In the main pivot of a balanced arm, springs press the bar against a brake lining. This piece passes their force to the bar and also holds one end of the pivot pin.

All distances are from the inner face of the fork's cheek, positive outward. The cheek is 9 mm thick with a 28.5 H7 bore. The race of a needle thrust bearing, 28 mm across, waits at -0.5 mm. Six disc springs, 20 mm across with 10.2 mm holes, sit around the pin; fitted, the stack is 4.5 mm high and ends against a 23 mm cap at 9.2 mm. They push with 240 N. As the lining wears, the piece must follow by 0.5 mm.

The pin's journal is 9.97 mm. It brings up to 2.6 kN sideways when someone leans on the locked arm. No oil near the brake. We build 50 a year.

The piece must slide and still carry the pin, so it is a close-fitting plug turned from C45. It is 28.46 mm across, with 0.04 mm of play in the bore, and 8.5 mm long. Its outer end stays 1.2 mm below the cap, and wear only widens that gap.

The springs need 4.5 mm under the cap, which puts their seat 5.2 mm from the thrust face. A room 21 mm across and 3.3 mm deep gives them that, with 0.5 mm around the rim.

The 5.2 mm floor is bored 10 mm and carries the pin. Less its chamfer, 4.7 mm bears: 2600 / (10 x 4.7) = 55 MPa, which C45 takes.

Thrust face, outside and bore are turned in one chucking, so the face is square to the pin and loads the needles evenly. The spring room follows in a second.

The model, in CadQuery:

```python
"""Brake piston. The face that presses on the needle bearing lies on z = 0."""

import cadquery as cq

LEAD_IN = 0.5  # chamfer on bores, forks and pin ends
BASE_THICK = 40
BAR_THICK = 20
PIN_D = 10
CAP_GAP = 0.2  # caps and collars stand clear of their cheeks
THRUST_CAGE = 2
THRUST_RACE = 1
THRUST_SEAT = 3.5  # in the far face of the lower bar
PISTON_BORE, PISTON_PLAY, PISTON_LENGTH = 28.5, 0.04, 8.5  # the piston slides in the far cheek and carries the pin
PISTON_FACE = BAR_THICK / 2 - THRUST_SEAT + THRUST_CAGE + 2 * THRUST_RACE
SPRING_FITTED = 0.75
SPRINGS, SPRING_ROOM = 6, 21  # in series, pressed 2.4 in all
SPRING_TOP = BASE_THICK / 2 + CAP_GAP
SPRING_SEAT = SPRING_TOP - SPRINGS * SPRING_FITTED
SPRING_ROOM_DEPTH = PISTON_FACE + PISTON_LENGTH - SPRING_SEAT


outside = (PISTON_BORE - PISTON_PLAY) / 2
result = (
    cq.Workplane("XY")
    .circle(outside)
    .extrude(PISTON_LENGTH)
    .faces(">Z")
    .workplane()
    .cboreHole(PIN_D, SPRING_ROOM, SPRING_ROOM_DEPTH)
    .faces("<Z or >Z")
    .edges()
    .chamfer(LEAD_IN)
)
```
